Two corners of the router's frame, right rear and left front, need this plate. It ties a beam's end to a cross member and holds one end of a tensioned lead screw.

Origin on the screw's axis: x outward from the machine, y up, z inward to the beam.
- Beam end, 40 x 80, centred at (-42, 0): M5 threads at x = -52 and -32, y = ±10 and ±30.
- Cross member's outer face, in the same plane, from x = -22 toward -x: M5 nuts in slots at y = -50 and -70. The bench is at y = -80.
- Inside: a 688 ball bearing, 8 x 16 x 5. Outside: a thrust bearing, 16 x 5, pressed inward with up to 1,260 N.
- Inside, at (0, -14): an M4 stop post.
- Outside, at the rear corner only: a motor on spacers 10 mm in diameter, M5 on a 47.14 mm square about the origin.

1,200 a year.

The thrust bearing pushes on the outer face and the ball bearing sits in the inner one, so material must remain between them. In 6 mm of 6061-T6 I mill a 3 mm pocket inside and a 1.5 mm pocket outside, which leaves a 1.5 mm web with a 12 mm hole. At 1,260 N the web's root carries 25 N per mm of edge on a lever of about 1 mm: 6 x 25 x 1/1.5² = 67 MPa, well under the alloy's yield of about 276.

The unequal pockets fix which face looks inward, so the plate is handed. Milling suits it, since both faces need accurate 16.01 mm seats.

Eight clearance holes take the beam's end. Four more, in two columns 60 mm apart, reach down to the cross member and resist racking. The motor's holes are tapped in every plate, so one part serves both corners. The outline is 134 x 120 mm and reaches 32 mm past the screw, which covers the motor's spacers. There are also two spare M5 clearance holes.

CAD program (CadQuery, mm):

```python
"""Opposite corner plate."""

import cadquery as cq

M5, M4 = 5, 4
CLEAR = {M5: 5.5}
LEAD_IN = 0.3
GRID = 20
BEAM_W, BEAM_D = 4 * GRID, 2 * GRID
TRACK = 3 * GRID  # between the two rails of a beam
RAIL = dict(top=28)
MEMBER_H = 2 * GRID
Y_AXIS_Z = MEMBER_H + BEAM_W / 2
BEARING_SEAT = 16.01  # the middle of 16 H7: the 688 slips in, and lies between the web and a lock collar
WEB_BORE = 12
NUT_T = 12
Y_SCREW = BEAM_D / 2 + RAIL["top"] - NUT_T / 2  # Y screws, from the middle of their beams
STOP_OFFSET = 14
MOTOR_HOLES = 47.14
MOTOR_PATTERN = [(a * MOTOR_HOLES / 2, b * MOTOR_HOLES / 2) for a in (-1, 1) for b in (-1, 1)]
CORNER_T, CORNER_POCKET, CORNER_THRUST_POCKET = 6, 3, 1.5  # the web between the pockets carries the screw's thrust
CORNER_OUTLINE = [(-62, 40, 0), (-62, 20, 5), (-82, 0, 0), (-82, -40, 4.5), (-96, -40, 0), (-102, -46, 0), (-102, -74, 0),
                  (-96, -80, 0), (-24, -80, 0), (-20, -76, 0), (-20, -40, 4.5), (26, -40, 0), (32, -34, 0), (32, 34, 0), (26, 40, 0)]
CORNER_BEAM_HOLES = [(a * GRID / 2 - Y_SCREW, k * GRID / 2) for a in (-1, 1) for k in (-3, -1, 1, 3)]
CORNER_MEMBER_HOLES = [(GRID / 2 - Y_SCREW - a * TRACK, k * GRID / 2 - Y_AXIS_Z) for a in (0, 1) for k in (1, 3)]
CORNER_SPARE_HOLES = [(-1.5 * GRID - Y_SCREW, k * GRID / 2) for k in (-1, -3)]
CORNER_STOP_HOLE = (0, -STOP_OFFSET)


def outline(corners, thick):
    """The plate inside corners (x, y, radius)."""
    blank = cq.Workplane("XY").polyline([c[:2] for c in corners]).close().extrude(thick)
    for x, y, r in corners:
        if r:
            blank = blank.edges(cq.selectors.NearestToPointSelector((x, y, thick / 2))).fillet(r)
    return blank


def bearing_seat(thick, inside, outside, d=BEARING_SEAT):
    """What is bored out of a plate round a lead screw: a pocket in each face and the web's hole, with lead-ins."""
    r, web = d / 2, WEB_BORE / 2
    top = [(r, thick - outside), (r, thick - LEAD_IN), (r + LEAD_IN, thick)] if outside else []
    return (
        cq.Workplane("XZ")
        .polyline([(0, 0), (r + LEAD_IN, 0), (r, LEAD_IN), (r, inside), (web, inside), (web, thick - outside), *top, (0, thick)])
        .close()
        .revolve(360, (0, 0, 0), (0, 1, 0))
    )


def make_corner_plate():
    """For the right front and left rear corners. The inner face, with the ball bearing's deep pocket, lies on z = 0."""
    return (
        outline(CORNER_OUTLINE, CORNER_T)
        .cut(bearing_seat(CORNER_T, CORNER_POCKET, CORNER_THRUST_POCKET))
        .pushPoints(CORNER_BEAM_HOLES + CORNER_MEMBER_HOLES + CORNER_SPARE_HOLES)
        .circle(CLEAR[M5] / 2)
        .cutThruAll()
        .pushPoints(MOTOR_PATTERN)
        .circle(M5 / 2)
        .cutThruAll()
        .pushPoints([CORNER_STOP_HOLE])
        .circle(M4 / 2)
        .cutThruAll()
    )


other_hand = make_corner_plate()
result = other_hand.mirror("XY", (0, 0, CORNER_T / 2))
```
